- Couples the front end of a hollow drive shaft to a reducer's hollow input.
- Drive shaft: tube of 45 mm with a 40.5 mm bore, open for 20 mm. Take its end face as z = 0, with z toward the reducer.
- Reducer input: 34.96 mm outside, starting at z = 17, with a key 4.98 mm wide that stands 1.7 mm proud from z = 18 to 33. The reducer's case, which does not turn with it, begins at z = 36.
- Another shaft, 25 mm thick, runs through the middle at a different speed.
- The input must be free to slide: the aluminium forearm around it grows about 0.5 mm more than the steel shaft when warm.
- Torque 8 N m at peak, reversing, up to 3,000 rpm.
- No adhesive; it must not come off the tube.
- 40 a year.

One side is fixed for good, the other has to slide, so the piece is a spigot with a keyed sleeve. I turn it from S355 bar.

The spigot is 40.54 mm in diameter and 20 mm long. It is pressed into the tube with 0.04 mm of interference and locked by two 3 mm spring pins, for which it has opposite holes at half its length. Its bore of 31 mm leaves the inner shaft 3 mm all round.

The sleeve is 48 mm outside, so its shoulder stops against the tube's end. Its 35 mm bore slips over the reducer's input by 17 mm, with 0.04 mm of play, and its mouth at z = 34 stays 2 mm off the reducer's case. The bore and its keyway begin at z = 14, 3 mm behind the input's end and 4 mm behind the key. A warm forearm draws the input out by 0.5 mm; the key then ends at z = 33.5, still inside the mouth. The keyway is 5 mm wide and runs 20 mm in from the mouth; 4.5 mm of wall remains outside it. In a plain bore it would end against 2 mm of solid metal, with no runout for the slotting tool. So behind it lies a groove 40 mm in diameter from z = 10 to 14, which leaves 4 mm of wall. At 8 N m the key carries only 8/0.0175 = 460 N.

The part in CadQuery (millimetres):

```python
"""J4 socket. Here z counts along the whole forearm: the tube's end face, z = 0 in the brief, lies at z = 1484."""

import cadquery as cq

LEAD = 0.5  # lead-in chamfer
TIGHT = 0.04  # interference of a spigot in a drive tube
PIN_D = 3

WAVE_25_OUT_Z, WAVE_25_BORE = 21, 35
WAVE_KEY = (5, 1.7)
FLARE_END = 1573
J4_OUT = FLARE_END - 5
J4_SEAT = J4_OUT - WAVE_25_OUT_Z
J4_TUBE = (45, 2.5, 345, 1484)
TUBE_HONE, TUBE_SPIGOT = 0.5, 20  # the tubes' ends are honed, pressed onto their spigots and pinned

J4_SPIGOT = J4_TUBE[0] - 2 * J4_TUBE[1] + TUBE_HONE + TIGHT
J4_KEYWAY = (J4_SEAT - 49, J4_SEAT - 29)
J4_RUNOUT = 40  # groove behind the keyway, where the slotting tool runs out
J4_SOCKET_OD, J4_SOCKET_BORE = 48, 31
KEY_ROOM = 0.3  # over a key

shoulder = J4_TUBE[3]
bottom, top = shoulder - TUBE_SPIGOT, J4_KEYWAY[1]
groove = (J4_KEYWAY[0] - 4, J4_KEYWAY[0])
spigot_r, outer_r = J4_SPIGOT / 2, J4_SOCKET_OD / 2
bore_r, runout_r, seat_r = J4_SOCKET_BORE / 2, J4_RUNOUT / 2, WAVE_25_BORE / 2

# half the section: up the outside, then down the bore
profile = [
    (spigot_r - LEAD, bottom),
    (spigot_r, bottom + LEAD),
    (spigot_r, shoulder),
    (outer_r - LEAD, shoulder),
    (outer_r, shoulder + LEAD),
    (outer_r, top - LEAD),
    (outer_r - LEAD, top),
    (seat_r + LEAD, top),
    (seat_r, top - LEAD),
    (seat_r, groove[1] + LEAD),
    (seat_r + LEAD, groove[1]),
    (runout_r, groove[1]),
    (runout_r, groove[0]),
    (bore_r + LEAD, groove[0]),
    (bore_r, groove[0] - LEAD),
    (bore_r, bottom + LEAD),
    (bore_r + LEAD, bottom),
]
socket = cq.Workplane("XZ").polyline(profile).close().revolve(360, (0, 0), (0, 1))

# keyway on +X of the bore
keyway = cq.Workplane("XY", origin=(0, 0, J4_KEYWAY[0])).box(
    seat_r + WAVE_KEY[1] + KEY_ROOM,
    WAVE_KEY[0],
    J4_KEYWAY[1] - J4_KEYWAY[0],
    centered=(False, True, False),
)

# two opposite pin holes in the spigot
pins = (
    cq.Workplane("XZ", origin=(0, 0, shoulder - TUBE_SPIGOT / 2))
    .circle(PIN_D / 2)
    .extrude(outer_r, both=True)
)

result = socket.cut(keyway).cut(pins)
```
